The rear third of the robot's hull needs a removable cover over the electronics. It also carries the radio, the stop button and the cable sockets.

Datum: the middle of the front row of M5 threads in the hull's frame; x rearward, y to the right. Threads lie at x = 0 and 157 with y = 0, ±56.5 and ±113, and at x = 79 with y = ±113. Under the cover, 2 mm spacers at each thread set the squeeze of a foam gasket.

M16 fittings: sockets at (69, -91), (69, -62) and (124, -90), stop button at (134, 80). M12 fittings: (52, 90), (52, 62) and (110, -58). The radio, 0.4 kg, stands on four M4 posts at (62 ± 30, ±30).

The front deck ends at x = -9.5, the battery box begins at x = 169, and the track plates stand at y = ±161. The box's own lid overhangs it to x = 166.5, starting 32 mm above this cover. With the arm straight ahead, the turret's tail reaches back over this cover to x = 10, starting 78 mm above it; slewed by 90 degrees, the turret is clear. Rain falls on it. 100 a year.

A flat sheet does this job, so I keep it flat: 3 mm 5052-H32, laser-cut in one pass and painted. Folded edges would get in the way of the gasket, which needs a level face right out to the rim.

The sheet measures 174.5 x 250 mm. It stops 1 mm short of the deck and 3 mm short of the battery box. The box's lid leaves it only 0.5 mm on the way up, so it lifts out eased a little forward. The turret must be slewed aside first, or its tail stops the front edge after 78 mm.

All twelve threads are used. The longest stretch of gasket between two screws is then 79 mm, and the 3 mm sheet has little room to bow up between them. Screw holes are 5.5 mm for M5, which also takes up the frame's tolerance.

The round fittings get 16.3 and 12.3 mm holes, close enough for their own flanges to cover and seal. The radio's four posts are held by screws from below through 4.5 mm holes.

The model, in FreeCAD:

```python
"""Hull lid. The brief's datum lies at x = 66, y = 0 here; the underside is at z = 0."""

import FreeCAD as App
import Part
from FreeCAD import Vector

SHEET = 3
HULL_X = (-270, 235)
HULL_Y = 125
SPLIT_X = 57
RIM_Y = HULL_Y - 12
LID_SCREWS = [(x, s * RIM_Y) for x in (66, 145, 223) for s in (-1, 1)] + [(x, y) for x in (66, 223) for y in (-RIM_Y / 2, 0, RIM_Y / 2)]
STOP_BUTTON = (200, 80)
LID_SOCKETS = {"power": (135, -91, 180, "Power"), "signal": (135, -62, 180, "M16"), "mast": (190, -90, -40, "Mast")}  # x, y, way of the plug, kind
TURRET_SOCKETS, RADIO_GLAND = {"actuator": (118, 90, 180, "Actuator"), "turret camera": (118, 62, 180, "Camera")}, (176, -58)
RADIO = (128, 0)
RADIO_FEET = [(x, y) for x in (-30, 30) for y in (-30, 30)]
CLEAR = {3: 3.4, 4: 4.5, 5: 5.5, 6: 6.6, 8: 9}


def on_z(z, points, about=(0, 0)):
    return [Vector(about[0] + x, about[1] + y, z) for x, y in points]


def circles(points, d):
    return [Part.makeCylinder(d / 2, SHEET, point) for point in points]


def panel(xs, ys, r):
    plate = Part.makeBox(xs[1] - xs[0], ys[1] - ys[0], SHEET, Vector(xs[0], ys[0], 0))
    corners = [e for e in plate.Edges if e.BoundBox.ZLength > SHEET / 2]
    return plate.makeFillet(r, corners)


def both(v):
    return -v, v


p = panel((SPLIT_X + 0.5, HULL_X[1] - 3), both(HULL_Y), 3)
holes = circles(on_z(0, LID_SCREWS), CLEAR[5])
holes += circles(on_z(0, [RADIO_GLAND, *[s[:2] for s in TURRET_SOCKETS.values()]]), 12.3)
holes += circles(on_z(0, [STOP_BUTTON, *[s[:2] for s in LID_SOCKETS.values()]]), 16.3)
holes += circles(on_z(0, RADIO_FEET, RADIO), CLEAR[4])

result = p.cut(holes)
Part.show(result)
```
